- One half, on the -y side, of the hollow lance that carries an atomizer under a drone's rotor. The other half closes on y = 0.
- Datum: rotor axis at the arm's centre line; x toward the atomizer, z up.
- Carried by a fixed 20 mm pipe that ends at z = -168, with a 5 mm cross hole along y at z = -156.
- The rotor's hub turns above z = -134.5; beyond 28 mm radius, its bolt heads above -138.5.
- Atomizer axis at x = 122: motor 41 mm across, from z = -286 to -324; flange 50 across, down to -327; 28 mm neck below. Round the neck, its disc spins below z = -351. A 15.4 mm port points back at z = -337.
- Valve at x = 72, fed from above by a 12 mm hose.
- A hose coupling 17 mm across, at z = -178 to -202, and a cable lie inside.
- It carries 0.3 kg, in chemical spray.
- 80,000 a year.

Hose, cable and motor can't be threaded through a closed boom, so the lance opens lengthwise, and this half is laid round the pipe first. It is moulded in PA6-GF30 with a 2.5 mm wall.

From a collar on the pipe it drops to a knee at z = -238. A 35 mm boom then slopes down by 27° to a 56 mm hood over the motor. A peg enters the pipe's cross hole, so the lance can neither turn nor slide off. Two ribs in the hood trap the atomizer's flange from above and below, so the atomizer needs no screws here.

Four bosses with 2.4 mm pilot holes take 2.9 mm tapping screws from the other half: two beside the pipe and two at the hood. An opening under the boom lets the hose out to the valve. The collar's top is at z = -139 and only 21 mm in radius, inside the ring of bolt heads.

The part in FreeCAD (millimetres):

```python
"""Lance shell."""

import math

import FreeCAD as App
import Part
from FreeCAD import Vector

STEM_D = 20
STEM_Z = (-32, -168)
LANCE_TOP = -139
LANCE_PEG = -156
KNEE_Z = -238
LANCE_REACH = 122
LANCE_DROP = 27
HOOD_D = 56
HOOD_Z = (-265, -348)
HEAD_Z = -324
PORT_Z = -337
PORT_D = 15.4
VALVE_X = 72
LANCE_SCREWS = [(14.8, -148), (-14.8, -148), (LANCE_REACH, -275), (LANCE_REACH + 20.5, -338)]
LANCE_GRIP = (-152, -174)
LANCE_RINGS = (-180, -192)

O = Vector(0, 0, 0)
X, Y, Z = Vector(1, 0, 0), Vector(0, 1, 0), Vector(0, 0, 1)


def outline(corners):
    """A face through (r, z) or (r, z, corner radius), with r along -y."""
    points = [Vector(0, -c[0], c[1]) for c in corners]
    edges, ends = [], []
    for i, corner in enumerate(corners):
        p = points[i]
        if len(corner) > 2 and corner[2] > 0:
            r = corner[2]
            a = (points[i - 1] - p).normalize()
            b = (points[(i + 1) % len(points)] - p).normalize()
            half_angle = a.getAngle(b) / 2
            start = p + a * (r / math.tan(half_angle))
            end = p + b * (r / math.tan(half_angle))
            middle = p + (a + b).normalize() * (r / math.sin(half_angle) - r)
            edges.append(Part.Arc(start, middle, end).toShape())
            ends.append((start, end))
        else:
            ends.append((p, p))
    for this, following in zip(ends, ends[1:] + ends[:1]):
        edges.append(Part.makeLine(this[1], following[0]))
    return Part.Face(Part.Wire(Part.sortEdges(edges)[0]))


def rect(x0, x1, y0, y1):
    return [(x0, y0), (x1, y0), (x1, y1), (x0, y1)]


def spun(profile, x=0):
    """The profile (r, z) revolved about the upright axis at x."""
    return outline(profile).revolve(O, Z, 360).translated(Vector(x, 0, 0))


def post(x, z, d, y0, y1, draft):
    """A round boss or cored hole along y, d across at y0 and narrowing to y1."""
    length = abs(y1 - y0)
    end_r = d / 2 - length * math.tan(math.radians(draft))
    return Part.makeCone(d / 2, end_r, length, Vector(x, y0, z), Y if y1 > y0 else -Y)


def lance_form(w=0):
    """Collar, knee, boom and motor hood; with w, the room inside them."""
    collar = spun([
        (0, LANCE_TOP - w),
        (21 - w, LANCE_TOP - w - 0.6),
        (20 - w, -206 + w / 2),
        (16.5 - w, -212 + w / 2),
        (16.5 - w, KNEE_Z),
        (0, KNEE_Z),
    ])
    knee = Part.makeSphere(18.5 - w, Vector(0, 0, KNEE_Z)).rotated(O, Z, -90)
    boom = spun(rect(0, 35 / 2 - w, 0, 130)).rotated(O, Y, 90 + LANCE_DROP)
    boom = boom.translated(Vector(0, 0, KNEE_Z))
    # The corner radius is a hair under 14, to keep the torus from closing on its axis
    hood = spun([
        (0, HOOD_Z[0] - w),
        (HOOD_D / 2 - w, HOOD_Z[0] - w - 1, 13.9999 - w),
        (HOOD_D / 2 - w, HOOD_Z[1] + w + 0.8),
        (0, HOOD_Z[1] + w),
    ], LANCE_REACH)
    return collar.fuse(knee).fuse(boom).fuse(hood).removeSplitter()


def lance_openings():
    """For the stem, the atomizer's neck and port, and the hose."""
    stem = Part.makeCylinder(STEM_D / 2, LANCE_TOP + 1 - STEM_Z[1], Vector(0, 0, STEM_Z[1]))
    neck = Part.makeCylinder(14.3, 6, Vector(LANCE_REACH, 0, HOOD_Z[1] - 1))
    port = Part.makeCylinder(PORT_D / 2 + 0.1, LANCE_REACH - 19 - (VALVE_X + 12), Vector(VALVE_X + 12, 0, PORT_Z), X)
    hose = Part.makeBox(31, 16, 37, Vector(VALVE_X - 18, -8, -312))
    hose = hose.makeFillet(7, [e for e in hose.Edges if abs(e.Length - 37) < 1e-6])
    return [stem, neck, port, hose]


def lance_half():
    """The half on +y. Screw heads sink into the other half, and their threads bite in this one."""
    half = lance_form().cut(lance_form(2.5))
    for z, d, x in ((STEM_Z[1] + 3, 38, 0), (HEAD_Z + 1.1, HOOD_D - 2, LANCE_REACH), (HEAD_Z - 4.1, HOOD_D - 2, LANCE_REACH)):
        inner = 5 if d < 40 else 22.5
        half = half.fuse(spun([(inner, z - 0.9), (d / 2, z - 1.1), (d / 2, z + 1.1), (inner, z + 0.9)], x))
    half = half.removeSplitter().common(Part.makeBox(200, 50, 250, Vector(-30, 0, -360)))

    collar = spun(rect(19.8, 21.7, LANCE_GRIP[1], LANCE_GRIP[0]))
    z0, z1 = LANCE_GRIP[1] + 1, LANCE_GRIP[0] - 1
    inset = 23 * math.tan(math.radians(1))
    for k in range(-5, 6):
        x0, x1 = 3.6 * k - 1.1, 3.6 * k + 1.1
        rib = Part.makeWedge(x0, 0, z0, z0 + inset, x0 + inset, x1, 23, z1, z1 - inset, x1 - inset)
        half = half.fuse(rib.common(collar))
    for z in LANCE_RINGS:
        half = half.cut(spun([(19.7, z), (21.7, z - 2), (21.7, z + 2)]))

    room = lance_form(1)
    for x, z in LANCE_SCREWS:
        boss = Part.makeCone(2.7, 3, 30, Vector(x, 0, z), Y)
        half = half.fuse(boss.common(room))
    half = half.removeSplitter()

    for opening in lance_openings():
        half = half.cut(opening)
    half = half.fuse(post(0, LANCE_PEG, 5.2, 19.5, STEM_D / 2 - 1.4, 1.5)).removeSplitter()
    for x, z in LANCE_SCREWS:
        half = half.cut(post(x, z, 2.4, -1, 8.5, 0.5))
    return half


result = lance_half().mirror(O, Y)
Part.show(result)
```
